The guard over a belt drive has a loose lid that needs two firm points to be held on, between the two runs of the belt.

Zero is the outer face of the 6 mm steel plate that backs the guard. The lid's inner face is at 33 mm; the lid is 2 mm sheet with a 6.6 mm hole over each point. The points lie on the line through the two pulley centres, 110 and 205 mm from the larger pulley's axis. Belt and pulleys leave at least 25 mm free round each.

The guard is the outermost thing on that side of the machine, so it gets knocked and leaned on. Take 0.5 kN at each point, pressing inward or sideways at the lid. The lid comes off for belt changes outdoors, with one spanner. Two per machine, 60 a year.

Sideways load at the free end is the hard case. 0.5 kN × 33 mm = 16.5 N m at the foot. A round post of 14 mm has a section modulus of 269 mm³, so it sees 61 MPa; mild steel will do. It also stays far from the belt, needing 7 mm of the 25 mm radius that is free.

The post is turned from bar to 33 mm, so that the lid rests flat on its end. Its foot is welded to the backing plate and it is coated with it.

The outer end is tapped M6, 14 mm deep. A 12 mm screw through the 2 mm lid then has 10 mm of thread, which lasts through many belt changes, and doesn't reach the bottom. The foot stays solid where the bending is greatest. A 0.5 mm chamfer breaks the outer edge.

CAD program (build123d, mm):

```python
"""Guard post."""

from build123d import *

SEAM = 0.3
HEAD_Y = 512
END_T = 4
CRADLE_T = 6
GUARD_Y = (HEAD_Y + END_T + CRADLE_T + SEAM, 555)


def outline(points):
    """In a sketch: the face inside these corners."""
    points = [Vector(p) for p in points]
    area = sum(a.X * b.Y - a.Y * b.X for a, b in zip(points, points[1:] + points[:1]))
    Polygon(*[(p.X, p.Y) for p in (points if area > 0 else points[::-1])], align=None)


def turned(*corners):
    """In a part: a body of revolution about z. A corner of its half section is (r, z), or (r, z, chamfer)."""
    points, section = [Vector(c[0], c[1]) for c in corners], []
    for k, (corner, p) in enumerate(zip(corners, points)):
        section += [p + (q - p).normalized() * corner[2] for q in (points[k - 1], points[(k + 1) % len(points)])] if len(corner) > 2 else [p]
    with BuildSketch(Plane.XZ) as half:
        outline(section)
    revolve(half.sketch, Axis.Z)


END_OUT = HEAD_Y + END_T

length = GUARD_Y[1] - END_OUT - CRADLE_T
with BuildPart() as post:
    turned((0, 0), (7, 0), (7, length, 0.5), (3, length), (3, length - 14), (0, length - 14))

result = post.part
```
